This is the body of a prosthetic finger just beyond its middle joint, joining the joint to a separate fingertip 21 mm further on. From the joint's axis, with x toward the tip and z to the back, it turns from 16° to 114° on a 2 mm pin round a fork 12.6 mm wide and 6.7 mm in radius, behind which the finger's belly runs 7.5 mm below the axis, starting 7.5 mm back; it holds two bronze plates 1 mm thick, 4.2 mm high and 4.2 mm apart, which run from the pin into the fingertip, and between them a 4 mm spring along the back and a cord fitting 4 × 3 × 8.6 mm on an M2 screw at z = −1.75. A 15 N push 36 mm out loads it, with up to 96 N in each of the cord's two strands, inside a skin that leaves 17.8 mm of width at the joint and 11.8 mm at x = 21; 800 are needed a year.

The push makes 15 N × 36 mm = 0.54 N m at the joint. The bronze plates are better at carrying that, so the body locates them and fills out the finger. The hole for the joint pin is 2.3 mm, which leaves the plates, not the nylon, to bear on the pin.

Inside are slots, a cord way and a curved hollow, all running into each other. Powder-printed PA12 makes them in one piece with no tooling. The plate slots are 1.3 mm wide for 1 mm plates, which leaves room for adhesive.

Two cheeks stand 13 mm apart, 0.2 mm clear of the fork on each side. The hollow between them has a 7 mm radius and is cut back so that the fork and the finger's belly still clear at 114°. A slot 4.4 mm wide takes the spring above and the cord fitting below. Its lower part stops 3.7 mm short of the end, and that wall takes the M2 screw's pull.

The cheeks' roots set the body's width. To clear the belly, the hollow runs forward to x = 8.2 at the axis's height and to x = 10.3 at z = −3.3, where the body already narrows toward the tip. A body 13.8 mm wide at x = 10 would leave each cheek a root 0.8 mm thick at the axis's height, 0.4 mm at z = −2 and nothing at z = −3, where printed PA12 wants at least 0.8 mm. So the body is 15 mm wide at x = 10, where the skin leaves 15.5 mm. The root is then 1.2 mm thick at the axis's height and 1 mm at z = −2. At z = −3 it would still be only 0.6 mm, and both edges of each cheek would run out to nothing where the body rounds off. So the cheeks are trimmed to lie between z = −2.4 and z = 3.8, where their roots are 0.9 mm thick. That leaves 1.25 mm of nylon under the pin's hole.

The model, in CadQuery:

```python
"""Distal segment."""

import math
import cadquery as cq

MCP_RANGE = 90
TENDON_RATIO, PIP_OPEN = 1.09, 16
PIP_SHUT = PIP_OPEN + TENDON_RATIO * MCP_RANGE
PIP_Z = 10
TENDON_D = 0.5
DOWEL_D = 2
TUBE_W = 12.6
BELLY_Z = 2.5
FORK_R = 6.7
FORK_BELLY = 7.5
M2_CLEAR = 2.2
DISTAL_L, CHEEK_R, CHEEK_END, CHEEK_GAP, PIP_BORE, JOINT_PLAY = 21, 4.4, 12, 13, 2.3, 0.3
CHEEK_Z = (-2.4, 3.8)  # the cheeks' lower and upper edges
SPRING_SLOT = 4.4
SPRING_FLOOR = 0.3
LEVER_GAP = 4.2
LEVER_T, LEVER_R, LEVER_END, TENDON_PIN_AT = 1, 2.1, 27.5, (3.1, -0.5)
SLIDE_H = 3
SLIDE_WALL = 3.7
SLIDE_Z = TENDON_PIN_AT[1] - (DOWEL_D + TENDON_D) / 2
DISTAL_ROWS = [(-6, 8, 6, 4), (0, 8.05, 6, 4), (5, 7.9, 5.9, 3.8), (10, 7.5, 5.4, 3.2), (16, 5.6, 4.8, 2.8), (DISTAL_L, 5.3, 4.6, 2.6)]  # x, half width, half height, fullness
PRINT_PLAY, PRINT_FIT = 0.2, 0.3  # in sintered nylon: at each side of a slide, and across a hole or slot


def slab(x0, x1, y0, y1, z0, z1):
    return cq.Workplane("XY").box(x1 - x0, y1 - y0, z1 - z0, centered=False).translate((x0, y0, z0))


def touch(point, radius, side):
    """Where a line from the point touches the circle round the origin."""
    angle = math.atan2(point[1], point[0]) + side * math.acos(radius / math.hypot(*point))
    return radius * math.cos(angle), radius * math.sin(angle)


def hoop(points):
    """A smooth closed curve just inside the polygon of the points."""
    n = len(points)
    knots = [(points[k - 1] + points[k] * 4 + points[(k + 1) % n]) * (1 / 6) for k in range(n)]
    tangent = (points[1] - points[-1]) * 0.5
    edge = cq.Edge.makeSpline(
        knots + [knots[0]],
        tangents=[tangent, tangent],
        parameters=[float(k) for k in range(n + 1)],
        scale=False,
    )
    return cq.Wire.assembleEdges([edge])


def oval(x, half, high, full, count=24):
    """A section across X; a fullness of 2 is an ellipse, 6 nearly a square."""
    points = []
    for k in range(count):
        c, s = math.sin(2 * math.pi * (k + 0.5) / count), -math.cos(2 * math.pi * (k + 0.5) / count)
        r = (abs(c) ** full + abs(s) ** full) ** (-1 / full)
        points.append(cq.Vector(x, half * r * c, high * r * s))
    return hoop([(points[k] * 8 - points[k - 1] - points[(k + 1) % count]) * (1 / 6) for k in range(count)])


def lever_slot(side, inner):
    width = LEVER_T + PRINT_FIT
    return (
        cq.Workplane("XY")
        .box(LEVER_END + LEVER_R + PRINT_FIT, width, 2 * LEVER_R + PRINT_FIT)
        .edges("|Y")
        .fillet(1 + PRINT_FIT / 2)
        .translate(((LEVER_END - LEVER_R) / 2, side * (inner + width / 2), 0))
    )


reach, corner = FORK_R + JOINT_PLAY, (-FORK_BELLY, BELLY_Z - PIP_Z - JOINT_PLAY)


def room(half_width):
    """Room for the housing's fork and belly when the finger is shut."""
    belly = (
        cq.Workplane("XZ")
        .polyline([(0, 0), (-DISTAL_L, 0), (-DISTAL_L, corner[1]), corner, touch(corner, reach - 0.01, 1)])
        .close()
        .extrude(half_width, both=True)
        .rotate((0, 0, 0), (0, -1, 0), PIP_SHUT + 2)
    )
    return cq.Workplane("XZ").circle(reach).extrude(half_width, both=True).union(belly)


upper, lower = (CHEEK_END, CHEEK_R + 2), (CHEEK_END, -CHEEK_R - 2)
outline = (
    cq.Workplane("XZ")
    .moveTo(*touch(upper, CHEEK_R, 1))
    .threePointArc((-CHEEK_R, 0), touch(lower, CHEEK_R, -1))
    .lineTo(*lower)
    .lineTo(DISTAL_L + 1, lower[1])
    .lineTo(DISTAL_L + 1, upper[1])
    .lineTo(*upper)
    .close()
    .extrude(TUBE_W, both=True)
)
distal = cq.Workplane(obj=cq.Solid.makeLoft([oval(*row) for row in DISTAL_ROWS])).intersect(outline)

# Room between the cheeks for the housing's fork and belly when the finger is shut
distal = distal.cut(room(CHEEK_GAP / 2))

# Above and below the cheeks the room runs out through the sides, where the rounded body would leave thin edges
cheeks = slab(-2 * reach, 2 * reach, -TUBE_W - 1, TUBE_W + 1, *CHEEK_Z)
distal = distal.cut(room(TUBE_W).cut(cheeks))

distal = distal.cut(slab(0, DISTAL_L + 1, -SPRING_SLOT / 2, SPRING_SLOT / 2, SPRING_FLOOR, 2 * reach))
for side in (1, -1):
    distal = distal.cut(lever_slot(side, LEVER_GAP / 2))

# The slide's way, and the wall that its screw bears on
distal = distal.cut(
    slab(0, DISTAL_L - SLIDE_WALL, -SPRING_SLOT / 2, SPRING_SLOT / 2, SLIDE_Z - SLIDE_H / 2 - PRINT_PLAY, SPRING_FLOOR)
)
distal = distal.cut(cq.Workplane("YZ").center(0, SLIDE_Z).circle(M2_CLEAR / 2).extrude(DISTAL_L))
distal = distal.cut(cq.Workplane("XZ").circle(PIP_BORE / 2).extrude(12, both=True))

result = distal
```
